Everything that carries 230 V on a robot's rear panel has to be shut in, so that a technician with the housing open cannot touch it. Seen from the panel's inner face, with x from its middle and z from the deck, the inlet's body spans x -64 to -36 and z 108 to 156, and its leads stand 35 mm off the panel; the supply, 30 mm deep, spans z 62 to 159 from x = -19 to the right, with its terminals left of x = -4. M4 studs stand at x = -41, z 50.5 and 170.5, the 24 V leads must leave to the left, a socket's nut begins at x = -88, and a rail plate stands 49.8 mm off the panel. It must be earthed; 200 are needed yearly.

I make a box of 1.2 mm 5052, laser-cut and bent, because a metal cover can be earthed through its own fixing studs.

Inside, it is 41 mm deep, which leaves about 6 mm over the inlet's leads. Its outline is z 58 to 163 and x -82 to 0, so inlet and supply terminals share one enclosure. The right wall ends 31 mm off the panel, 1 mm above the supply's case, and the case itself closes the rest of that side but for slits of 3 mm above and below it.

Feet of 15 mm at top and bottom lie on the panel and have 4.5 mm holes for the studs. The panel comes off the housing first, because in place the cover, 42.2 mm deep outside, would meet the rail plate after 7.6 mm. After two nuts the cover then lifts straight off the panel, and stays on the 24 V leads that pass through it.

A 12 mm hole in the left wall takes a grommet for the 24 V leads. The folds stop short of the corners, so the flat blank can be bent without its walls colliding.

The part in build123d (millimetres):

```python
"""Mains cover."""

import math
from build123d import *

CLEAR = {2.5: 2.9, 3: 3.4, 4: 4.5, 5: 5.5, 6: 6.6}
COUNTERBORE = {2.5: 5, 3: 6, 4: 8, 5: 10, 6: 11}
SHEET = 1.2
GROMMET_HOLE = (12, 12)
SUPPLY_H = 30
MAINS_X, MAINS_Z, MAINS_D, MAINS_FOOT, MAINS_GROMMET = (-82, 0), (59, 162), 41, 15, (-12, 96)  # the cover over all that carries 230 V
MAINS_STUDS = [(-41, 50.5), (-41, 170.5)]
WAYS = {"+x": (1, 0, 0), "-x": (-1, 0, 0), "+y": (0, 1, 0), "-y": (0, -1, 0), "+z": (0, 0, 1), "-z": (0, 0, -1)}


def frame(origin, z, x):
    return Location(Plane(origin, WAYS[x], WAYS[z]))


def face(way, level, points):
    """Places on the face that looks toward way; each point gives the two other coordinates, in x, y, z order."""
    k = "xyz".index(way[1])
    return [frame((*p[:k], level, *p[k:]), way, "+y" if k == 0 else "+x") for p in points]


def sketch_plane(along, level):
    """A plane across that axis, whose own x and y are the two other axes in x, y, z order."""
    return {"x": Plane.YZ.offset(level), "y": Plane.XZ.offset(-level), "z": Plane.XY.offset(level)}[along]


def prism(along, span, outline, rounds=(), mode=Mode.ADD):
    """An outline extruded over span; rounds: (radius, corners)."""
    with BuildSketch(sketch_plane(along, span[0]), mode=Mode.PRIVATE) as section:
        Polygon(*outline, align=None)
        for radius, corners in rounds:
            fillet([v for v in section.vertices() if any(math.dist(c, (v.X, v.Y)) < 1e-6 for c in corners)], radius)
    extrude(section.sketch, amount=span[1] - span[0], dir=WAYS["+" + along], mode=mode)


def slab(x, y, z, r=0, along="z", mode=Mode.ADD):
    """A block between limits, with its edges along one axis rounded."""
    spans = dict(x=sorted(x), y=sorted(y), z=sorted(z))
    length = spans.pop(along)
    u, v = spans.values()
    corners = [(u[0], v[0]), (u[1], v[0]), (u[1], v[1]), (u[0], v[1])]
    prism(along, length, corners, [(r, corners)] if r else (), mode)


def turned(profile, places=(Location(),), mode=Mode.ADD):
    """A profile of (diameter, z) revolved about z at each place."""
    with BuildSketch(Plane.XZ, mode=Mode.PRIVATE) as section:
        Polygon(*[(d / 2, z) for d, z in profile], align=None)
    shape = revolve(section.sketch, Axis.Z, mode=Mode.PRIVATE)
    with Locations(*places):
        add(shape, mode=mode)


def bored(places, *steps, point=False):
    """Stepped holes of (diameter, depth) from the face inward; point: the last step ends in the drill's cone."""
    profile, top = [(0, 0)], 0
    for d, depth in steps:
        profile += [(d, -top), (d, -depth)]
        top = depth
    turned(profile + [(0, -top - point * steps[-1][0] / 2 * math.tan(math.radians(20)))], places, Mode.SUBTRACT)


def clearance(places, m, thickness, grip=None):
    """Screw holes; with grip, counterbored so that this much stays under the head."""
    bored(places, *([(COUNTERBORE[m], thickness - grip)] if grip else []), (CLEAR[m], thickness))


def folded(along, span, path, t, radii=None):
    """Sheet along a right-angled path, which is its outer skin on a left turn; the metal lies to the left. radii: inside, one for each bend."""
    ways = [Vector(b[0] - a[0], b[1] - a[1]).normalized() for a, b in zip(path, path[1:])]
    lefts = [Vector(-w.Y, w.X) * t for w in ways]
    shifts = [lefts[0], *(a + b for a, b in zip(lefts, lefts[1:])), lefts[-1]]
    other = [(p[0] + s.X, p[1] + s.Y) for p, s in zip(path, shifts)]
    rounds = []
    for k, r in enumerate(radii or [t] * (len(path) - 2), 1):
        outer, inner = (path[k], other[k]) if ways[k - 1].cross(ways[k]).Z > 0 else (other[k], path[k])
        rounds += [(r, [inner]), (r + t, [outer])]
    prism(along, span, [*path, *other[::-1]], rounds)


# Shuts in the inlet, its leads and the supply's terminals, and is earthed through its studs; in the rear panel's frame
(left, right), (low, top), free, front = MAINS_X, MAINS_Z, 2 * SHEET + 1, -MAINS_D - SHEET
with BuildPart() as cover:
    folded("x", (left + free, right - free), [(0, low - MAINS_FOOT), (0, low), (-MAINS_D, low), (-MAINS_D, top), (0, top), (0, top + MAINS_FOOT)], SHEET)
    folded("z", (low + SHEET + 1, top - SHEET - 1), [(left, -0.5), (left, front), (right, front), (right, -SUPPLY_H - 1)], SHEET)
    slab((left, left + SHEET), (front + free, -0.5), (low - SHEET, top + SHEET))
    clearance(face("+y", 0, MAINS_STUDS), 4, SHEET)
    bored(face("-x", left, [MAINS_GROMMET]), (GROMMET_HOLE[0], SHEET))

result = cover.part
```
